An idler guides each track of a small rover round its nose. Twenty are needed a year.
- Track links: pitch 15.5 mm, hinged on barrels 6 mm thick. Twelve links make a full circle. Between barrels, each link's inner face has a pocket 13.6 mm wide that narrows to 9.2 mm at its floor, 1.8 mm outside the hinge line.
- The idler must also keep the track from wandering sideways.
- It turns on a 12 mm journal with two bearings, 12 × 21 × 5 mm, within a width of 12 mm.
- Behind it lie two M3 cap screws with 5.5 mm heads, 8 mm behind and 17 mm above and below its axis. They must come out past it.
- Load: up to 32 N across the axis, at up to 1,375 rpm, in grit.

Twelve links of 15.5 mm put the hinges on a radius of 7.75 / sin 15° = 29.9 mm. Round seats of 3.25 mm radius take the barrels, of 3 mm radius, with a little room.

The teeth reach 30.4 mm, just past the hinge circle and 0.3 mm short of the pocket's floor. They taper by 2 mm a side, from 12 to 8 mm, so they find the pocket and centre the track.

A bearing is pressed in from each face with 0.08 mm of interference, against a sloped shoulder that touches only the outer ring.

The screws lie 18.8 mm from the axis. Six 9 mm holes on that radius let both heads pass at one position of the wheel, and leave about 3.5 mm of material on either side.

PETG is printed flat, with supports under the taper. The bearing seats are then reamed, as a press fit needs a truer bore than the print gives.

CAD program (FreeCAD, mm):

```python
"""Front sprocket."""

import FreeCAD as App
import Part
from FreeCAD import Vector
from math import cos, pi, radians, sin

GRIP = 0.08  # interference of a press fit in plastic
PITCH = 15.5
TEETH = 12
LINK_T = 6
BARREL_R = LINK_T / 2
STEP = 360 / TEETH
PITCH_R = PITCH / 2 / sin(pi / TEETH)
WHEEL_W, TOOTH_TAPER, SEAT_R, SEAT_LIFT = 12, 2, 3.25, 0.1
SPROCKET = dict(teeth=TEETH, pitch_r=PITCH_R, tip_d=60.8, flank=16)
BEARING_W = 5
FRONT_BEARING = dict(bore=12, inner=14.9, shoulder=19.2, d=21)  # ball bearing 6801
KEY_HOLE_D, KEY_HOLE_R = 9, 18.8  # the two M3 screws behind the wheel come out through these holes


def turned(*outline):
    """Revolves an outline of (radius, z) about z."""
    points = [Vector(r, 0, z) for r, z in outline]
    section = Part.Face(Part.makePolygon(points + points[:1]))
    return section.revolve(Vector(0, 0, 0), Vector(0, 0, 1), 360)


def toothed_wheel(teeth, pitch_r, tip_d, flank):
    """Round seats for the links' barrels, opening into straight flanks. A seat lies on +x. The teeth taper, and so find the pockets."""
    lean, root = radians(flank), pitch_r - BARREL_R
    foot = Vector(-SEAT_R * sin(lean), SEAT_R * cos(lean), 0)
    end = foot + Vector(SEAT_R * cos(lean), SEAT_R * sin(lean), 0)
    low_foot, low_end = Vector(foot.x, -foot.y, 0), Vector(end.x, -end.y, 0)
    arc = Part.Arc(foot, Vector(-SEAT_R, 0, 0), low_foot).toShape()
    flanks = Part.makePolygon([foot, end, low_end, low_foot])
    seat = Part.Face(Part.Wire([arc] + flanks.Edges)).extrude(Vector(0, 0, WHEEL_W))
    seat.translate(Vector(pitch_r + SEAT_LIFT, 0, 0))

    wheel = turned((0, 0), (root, 0), (tip_d / 2, TOOTH_TAPER), (tip_d / 2, WHEEL_W - TOOTH_TAPER), (root, WHEEL_W), (0, WHEEL_W))
    for i in range(teeth):
        wheel = wheel.cut(seat.rotated(Vector(0, 0, 0), Vector(0, 0, 1), i * 360 / teeth))
    return wheel


def bearing_seat(bearing, face, way, depth=BEARING_W):
    """A seat with a lead-in, and a sloped shoulder that prints without support and meets the outer ring only."""
    r, shoulder, floor = (bearing["d"] - GRIP) / 2, bearing["shoulder"] / 2, face + way * depth
    return turned((0, face), (r + 0.4, face), (r, face + way * 0.4), (r, floor), (r - 0.3, floor), (shoulder, floor + way * 0.7),
                  (shoulder, floor + way * 1.2), (0, floor + way * 1.2))


sprocket = toothed_wheel(**SPROCKET)
sprocket = sprocket.cut(bearing_seat(FRONT_BEARING, 0, 1))
sprocket = sprocket.cut(bearing_seat(FRONT_BEARING, WHEEL_W, -1))
for i in range(TEETH // 2):
    angle = radians(STEP + i * 2 * STEP)
    center = Vector(KEY_HOLE_R * cos(angle), KEY_HOLE_R * sin(angle), 0)
    sprocket = sprocket.cut(Part.makeCylinder(KEY_HOLE_D / 2, WHEEL_W, center))

result = sprocket
Part.show(result)
```
